- Seals a milled cap to the sawn and milled end of an aluminium extrusion that holds a vacuum of 0.08 MPa.
- Datum: centre of the extrusion's underside; the end face is 52 mm high.
- Chamber edge: 108 mm wide from 10.5 to 39 mm up, then 75.2 mm wide to 49 mm. A cap spigot fills this opening with 0.3 mm play, except that its upper part is only 66 mm wide. Below it, four channels between floor ribs, each 13 mm wide, run down to 3 mm.
- The sealing land is only 2.5 mm wide beside the chamber, out to a slot that starts at ±56.5 mm, and 2.3 mm round two T-slots above.
- Metal stops on the cap, from ±57.2 mm outward, leave a gap of 1.6 mm.
- Four M5 screws run through the cap into the extrusion at ±59 mm, 9 and 39.5 mm up, so their threads reach in to ±56.5 mm.
- The cap is refitted with a foam pad in place 0.5 mm below the underside.
- Contact with oily compressed air.
- 600 a year.

Oily air points to NBR, and a flat ring at this volume to a steel-rule die. The gap is fixed at 1.6 mm, so a 2 mm sheet is squeezed by 20%, enough to take up sheet tolerance and milling marks.

The outside is 112.6 mm wide. That covers 2.3 mm of the 2.5 mm side land and leaves 0.9 mm to each stop, where the rubber can spread. The screws allow no more width: their threads pass 0.2 mm from the edge, and the squeezed rubber may touch them there. Above, the sheet simply covers the ends of the T-slots, which is easier than following their narrow lands.

The window copies the chamber's edge above the ribs, and the rubber below it covers the ends of the channels. So the spigot locates the gasket without glue and holds its long edges against the inward pull.

The lower edge is cut 0.5 mm short of the underside, so that it doesn't catch on the pad as the cap goes on. That leaves 2.5 mm of sealing land under the channels.

The part in FreeCAD (millimetres):

```python
"""Cap gasket."""

import FreeCAD as App
import Part
from FreeCAD import Vector

FACE_W = 130
BODY_H = 52
EDGE_R = 0.5
WALL, SIDE_WALL = 3, 11  # the side walls hold the slots and screw channels
SLOT_SPAN = 94
SLOT_W = 14.2
SLOT_DEPTH = 10.7
SLOT_WALL = 2.3
RIB_Y = 10.5
HOLLOW_R = 1
GASKET_T = 2
GASKET_W = 112.6
GASKET_TRIM = 0.5
HOLLOW_W = FACE_W - 2 * SIDE_WALL
STEP_X, STEP_Y = (SLOT_SPAN - SLOT_W) / 2 - SLOT_WALL, BODY_H - SLOT_DEPTH - SLOT_WALL  # the hollow's corner under each T-slot


def round_corners(shape, radius):
    """Fillet all the upright edges."""
    return shape.makeFillet(radius, [e for e in shape.Edges if e.BoundBox.ZLength > GASKET_T / 2])


def hollow(floor=WALL):
    """The vacuum chamber's section from floor up, without the floor ribs, as thick as the gasket."""
    top = BODY_H - WALL
    points = [
        Vector(-HOLLOW_W / 2, floor, 0),
        Vector(HOLLOW_W / 2, floor, 0),
        Vector(HOLLOW_W / 2, STEP_Y, 0),
        Vector(STEP_X, STEP_Y, 0),
        Vector(STEP_X, top, 0),
        Vector(-STEP_X, top, 0),
        Vector(-STEP_X, STEP_Y, 0),
        Vector(-HOLLOW_W / 2, STEP_Y, 0),
    ]
    section = Part.Face(Part.makePolygon(points + points[:1]))
    return round_corners(section.extrude(Vector(0, 0, GASKET_T)), HOLLOW_R)


gasket = Part.makeBox(GASKET_W, BODY_H - GASKET_TRIM, GASKET_T, Vector(-GASKET_W / 2, GASKET_TRIM, 0))
gasket = round_corners(gasket, EDGE_R)
gasket = gasket.cut(hollow(RIB_Y))  # the spigot fills this window and locates the gasket

result = gasket
Part.show(result)
```
